- Closes the gap round a floating cable where it enters the top of a pool robot, and protects the jacket from the edge of the hole.
- Datum: hole's axis at the cover's upper face.
- Hole: 18 mm, through a 2.5 mm plastic wall. It is this large because the cable's 16 mm plug goes through first.
- Cable: 9 mm, square to the wall. The grommet comes threaded on it and is pushed in from above, last of all.
- The flat face ends 9 mm ahead of the axis and then curves down. The nearest corner of the handle's foot is 21 mm away.
- The cable sways in every direction; a clamp below takes its pull.
- Sun, chlorine, salt. 60,000 a year.

EPDM stands sun and chlorine, and a pressed rubber part can be stripped off its undercut without slides.

The neck is 18 mm and fills the hole. Below the 2.5 mm wall a lip stands out 0.6 mm all round, enough to hold a part that carries no pull. Its underside tapers to 16 mm, so it finds the hole and folds in as it is pushed down.

The 33 mm flange covers the hole's edge widely and clears the handle's foot by more than 4 mm. At the front it overhangs the curve of the cover. It rises 3.5 mm round the cable and, with the neck, guides the jacket over 9 mm of length, so a swaying cable bends over rubber. The bore equals the cable at 9 mm: it keeps dirt out but is no watertight seal.

CAD program (OpenSCAD, mm):

```openscad
// Grommet.

$fn = 96;

WALL = 2.5;
CABLE_D = 9;
GROMMET_D = 33;
GROMMET_H = 3.5;
GROMMET_NECK = 18;

bore = CABLE_D / 2;
neck = GROMMET_NECK / 2;
rim = GROMMET_D / 2;

module grommet() {
    rotate_extrude()
        polygon([
            [bore, -WALL - 3],
            [neck - 1, -WALL - 3],
            [neck + 0.6, -WALL - 0.6],
            [neck + 0.6, -WALL],
            [neck, -WALL],
            [neck, 0],
            [rim, 0],
            [rim, 1.4],
            [rim - 2, GROMMET_H - 1],
            [bore + 3, GROMMET_H],
            [bore, GROMMET_H]
        ]);
}

grommet();
```
